Slot photo sensors mark the ends of travel of a linear module. The moving nut housing needs something that interrupts their light.

Measured from the screw's axis (y) and the module's underside (z):
- The housing's side face is at y = -31, flat from z = 32 to 54. It has two M3 threads, 11 apart, at z = 42. The face is 42 long, with the threads about its middle.
- At one end of that face the ball nut's flange adjoins it, 62 in diameter about the screw's axis at z = 45, and so also reaches y = -31. Until it is screwed fast, the nut can shift 0.25 mm sideways to centre itself on the screw.
- The sensors have a 5 mm slot at z = 34, open toward the housing. The slot runs from y = -35 to its floor at y = -41.8. The sensor's body reaches up to z = 40.7.
- After a limit sensor trips, the carriage can run on 30 mm to its buffers and squash them by up to 13 mm. The sensor must stay tripped all the way.
- No load but its own weight, at 833 mm/s. Dust and chips.
- 600 a year.

The length follows from the overrun: 30 + 13 = 43 mm, so the flag is 44 mm long. One under 43 mm would let the sensor clear while the carriage is still against its buffers.

An angle with one bend does the rest. I use 1 mm stainless 304, which is opaque, needs no coating and leaves 2 mm above and below in the 5 mm slot. The tongue reaches 9.5 mm out from the housing, to y = -40.5. That puts 5.5 mm of it inside the slot and keeps it 1.3 mm off the slot's floor.

The other leg lies against the housing up to z = 47 and has two 3.4 mm holes at z = 42. It stays 3 mm clear of the sensors' fronts, so low button heads can pass them as well.

A leg as long as the tongue would stand 1 mm past each end of the housing's 42 mm face. At one end it would touch the ball nut's flange and could hold the nut up to 0.25 mm off the screw's axis. So the leg is cut back by 2 mm at each end from z = 37 up, to 40 mm, and ends 1 mm short of the flange; the tongue keeps its 44 mm. Below z = 37 the round flange lies at least 1 mm inside the leg, which leaves the nut its 0.25 mm there too.

The blank is cut by laser, bent on the brake and tumbled to take off the burrs.

CAD program (FreeCAD, mm):

```python
"""Flag."""

import math

import FreeCAD as App
import Part
from FreeCAD import Vector

SHEET_T, SHEET_R = 1, 1  # thickness and inner bend radius
NUT_HOUSING_WAIST = 62
SENSOR_Z = 34
FLAG_L, FLAG_REACH, FLAG_TOP, FLAG_SCREW_Z, FLAG_SCREWS = 44, 9.5, 47, 42, 11  # keeps a limit tripped right into the buffers
FLAG_LEG_L, FLAG_STEP_Z = 40, 37  # the leg's length above this height, where it must clear the ball nut's flange
CLEARANCE = {3: 3.4, 4: 4.5, 5: 5.5, 6: 6.6, 10: 11}


def row(count, pitch):
    return [(k - (count - 1) / 2) * pitch for k in range(count)]


def flag_profile():
    """The bent sheet's section, at its low x end."""
    x = -FLAG_L / 2
    back = -NUT_HOUSING_WAIST / 2
    front = back - SHEET_T
    tip = back - FLAG_REACH
    bottom = SENSOR_Z - SHEET_T / 2
    top = bottom + SHEET_T
    bend_y = front - SHEET_R
    bend_z = top + SHEET_R

    def bend(r):
        c = r * math.sqrt(0.5)
        return Part.Arc(
            Vector(x, bend_y + r, bend_z),
            Vector(x, bend_y + c, bend_z - c),
            Vector(x, bend_y, bend_z - r),
        ).toShape()

    flange = Part.makePolygon([
        Vector(x, bend_y, bottom),
        Vector(x, tip, bottom),
        Vector(x, tip, top),
        Vector(x, bend_y, top),
    ])
    leg = Part.makePolygon([
        Vector(x, front, bend_z),
        Vector(x, front, FLAG_TOP),
        Vector(x, back, FLAG_TOP),
        Vector(x, back, bend_z),
    ])
    return Part.Face(Part.Wire([bend(SHEET_R + SHEET_T)] + flange.Edges + [bend(SHEET_R)] + leg.Edges))


sheet = flag_profile().extrude(Vector(FLAG_L, 0, 0))

cuts = []
step = FLAG_L - FLAG_LEG_L
for s in (-1, 1):  # the leg's ends
    corner = Vector(s * FLAG_L / 2 - step / 2, -NUT_HOUSING_WAIST / 2 - 2 * SHEET_T, FLAG_STEP_Z)
    cuts.append(Part.makeBox(step, 4 * SHEET_T, FLAG_TOP, corner))

for x in row(2, FLAG_SCREWS):
    at = Vector(x, -NUT_HOUSING_WAIST / 2 - 2 * SHEET_T, FLAG_SCREW_Z)
    cuts.append(Part.makeCylinder(CLEARANCE[3] / 2, 3 * SHEET_T, at, Vector(0, 1, 0)))

result = sheet.cut(cuts).removeSplitter()
Part.show(result)
```
